The hub joins a prosthetic hand to its wrist bearing and takes the drive from a locking spring. Stations are in mm toward the elbow; angles are the hand's.

- Bearing bore 30 mm, −0.6 to 4.4; its inner ring is 34 mm outside and must be clamped.
- Hand flange in front: 30.03 mm pilot with floor at −2.2, four M2.5 threads at radius 11.5 (30, 120, 210, 300 degrees), a 2 mm dowel at 345.
- Spring tangs of 1.2 mm wire at stations 6.0 and 13.2, either side of 295 degrees, 4.8 mm apart inside and reaching in to radius 16.4. The hub must push either one.
- It centres an internal gear of 38.12 mm seat, 5.4 to 7.1, whose jaws fill 27.5 degrees each side of the tangs outside radius 15.6 and shift about 5 degrees.
- Behind 7.1 the gear leaves only a notch round the tangs, 9.6 mm wide, with its floor at radius 14.8.
- Near the tangs, fixed parts start at 7.8, inside radius 11.7, and a fixed plate closes the whole width at 14.0; a fixed lip has 39.2 mm bore.
- Carries a ring magnet, 16 × 12 × 2 mm; passes plugs 9 mm across.
- Load 1.5 N m. Ten a year.

Bearing seat and gear seat must run true to each other, so both are turned in one chucking. The driving dog is then milled from spare length on the disc.

The nose is 29.99 mm for the bearing. A 33 mm shoulder bears on the inner ring, and the nose ends 0.2 mm short of the flange's floor, so the four screws clamp the ring. Their heads sink into 5.3 mm counterbores.

The dog is 4 mm wide, which leaves 0.4 mm at each tang. At 1.5 N m a tang presses with about 85 N, at worst near the dog's end. That twists the 4 × 2.7 mm root of the tongue under it to roughly 95 MPa, which 7075 aluminium carries easily. Beside the dog the disc is cut away for 36 degrees each way, so the gear's jaws can shift.

The 14 mm bore passes plugs and wires, and a recess at the rear seats the magnet. Three curved pockets save weight.

The part in build123d (millimetres):

```python
"""Wrist hub."""

import math
from build123d import *

ROLL = 20  # of the hand at the wrist, thumb side up
BOND_PLAY = 0.03  # for retaining compound
LEAD_IN = 0.3
GLUE_PLAY = 0.05
CLEAR = {1.6: 1.8, 2: 2.4, 2.5: 2.9, 3: 3.4}


def polar(radius, degrees):
    return radius * math.cos(math.radians(degrees)), radius * math.sin(math.radians(degrees))


WRIST_BEARING, BEARING_X, BEARING_SHOULDERS = (30, 41, 5), -0.6, (33, 37.5)  # crossed rollers, 37 N m of static moment
BEARING_REAR = BEARING_X + WRIST_BEARING[2]
HUB_FRONT, HUB_DISC, HUB_BORE = -2, (38, 4.9, 7.1), 14
HUB_SCREW_CIRCLE, HUB_SCREW_SEAT, HUB_SCREW_BORE = 11.5, 4.4, 5.3
HUB_SCREWS, HUB_DOWEL = [polar(HUB_SCREW_CIRCLE, a) for a in range(30, 360, 90)], polar(HUB_SCREW_CIRCLE, 345)
HUB_POCKETS, HUB_POCKET_FLOOR = [(HUB_SCREW_CIRCLE, angle, 15, 5) for angle in (75, 165, 255)], -1  # circle, angle, degrees each way, width
RING_MAGNET = (16, 12, 2)
WRIST_GEAR_X = (5.4, 13.6)
DOWEL = (2, 6)
WRIST_MOTOR_ANGLE = 135
DOG, DOG_FOOT, DOG_TOP = 4, 15.3, 18.85
RELIEF_FLOOR = BEARING_REAR - 0.1
RELIEF_ROOT = 1.3
RELIEF_ANGLE = 36


def add_turned(*profile):
    """Revolves a closed profile of (diameter, z) about z."""
    with BuildSketch(Plane.XZ) as section:
        with BuildLine():
            Polyline([(d / 2, z) for d, z in profile], close=True)
        make_face()
    revolve(section.sketch, Axis.Z)


def add_prism(outline, low, high, plane=Plane.XY, mode=Mode.ADD):
    """Extrudes a flat outline between two levels above a plane."""
    extrude(plane.offset(low) * outline, amount=high - low, dir=plane.z_dir, mode=mode)


def disc(d, *places):
    with BuildSketch() as outline:
        with Locations(*places or [(0, 0)]):
            Circle(d / 2)
    return outline.sketch


def oblong(xs, ys, radius=0):
    with BuildSketch() as outline:
        with Locations((sum(xs) / 2, sum(ys) / 2)):
            Rectangle(abs(xs[1] - xs[0]), abs(ys[1] - ys[0]))
        if radius:
            fillet(outline.vertices(), radius)
    return outline.sketch


def arc_slot(circle, angle, sweep, width):
    with BuildSketch() as outline:
        SlotArc(Edge.make_three_point_arc(*(polar(circle, angle + k * sweep) for k in (-1, 0, 1))), width)
    return outline.sketch


def arc_slots(slots):
    return Sketch() + [arc_slot(*slot) for slot in slots]


def sector(radius, start, end):
    with BuildSketch() as outline:
        with BuildLine():
            arc = CenterArc((0, 0), radius, start, end - start)
            Polyline(arc @ 1, (0, 0), arc @ 0)
        make_face()
    return outline.sketch


def pin_profile(d, z0, z1, edge=LEAD_IN):
    return [(d - 2 * edge, z0), (d, z0 + edge), (d, z1 - edge), (d - 2 * edge, z1)]


def hollow(outside, inside):
    return [*outside, *inside[::-1]]


DOWEL_SEAT = DOWEL[0] + BOND_PLAY
HUB_PROFILE = (
    [*pin_profile(WRIST_BEARING[0] - 0.01, HUB_FRONT, 0)[:2], (WRIST_BEARING[0] - 0.01, BEARING_REAR), *((BEARING_SHOULDERS[0], z) for z in (BEARING_REAR, HUB_DISC[1])), (HUB_DISC[0], HUB_DISC[1]), (HUB_DISC[0], HUB_DISC[2])],
    [(HUB_BORE + 2, HUB_FRONT), (HUB_BORE, HUB_FRONT + 1), *((d, HUB_DISC[2] - RING_MAGNET[2]) for d in (HUB_BORE, RING_MAGNET[0] + GLUE_PLAY)), (RING_MAGNET[0] + GLUE_PLAY, HUB_DISC[2])],
)
DOG_ANGLE = WRIST_MOTOR_ANGLE + 180  # across from the pinion, so the gear's teeth serve the whole range


def dog_outline():
    return Rot(0, 0, DOG_ANGLE - ROLL) * oblong((DOG_FOOT, DOG_TOP), (-DOG / 2, DOG / 2))


def dog_reliefs():
    """Room on both sides of the dog, for the front tang and the gear's jaws."""
    with BuildSketch() as outline:
        add(sector(HUB_DISC[0] / 2 + 3, -RELIEF_ANGLE, RELIEF_ANGLE))
        Circle(DOG_FOOT, mode=Mode.SUBTRACT)
        Rectangle(2 * HUB_DISC[0], DOG, mode=Mode.SUBTRACT)
        fillet(outline.vertices(), RELIEF_ROOT)
    return Rot(0, 0, DOG_ANGLE - ROLL) * outline.sketch


with BuildPart() as hub:
    add_turned(*hollow(*HUB_PROFILE))
    add_prism(dog_reliefs(), RELIEF_FLOOR, HUB_DISC[2], mode=Mode.SUBTRACT)
    add_prism(dog_outline(), HUB_DISC[2], WRIST_GEAR_X[1])
    add_prism(disc(CLEAR[2.5], *HUB_SCREWS) + disc(DOWEL_SEAT, HUB_DOWEL), HUB_FRONT, HUB_DISC[2], mode=Mode.SUBTRACT)
    add_prism(arc_slots(HUB_POCKETS), HUB_POCKET_FLOOR, HUB_DISC[2], mode=Mode.SUBTRACT)
    add_prism(disc(HUB_SCREW_BORE, *HUB_SCREWS), HUB_SCREW_SEAT, HUB_DISC[2], mode=Mode.SUBTRACT)

result = hub.part
```
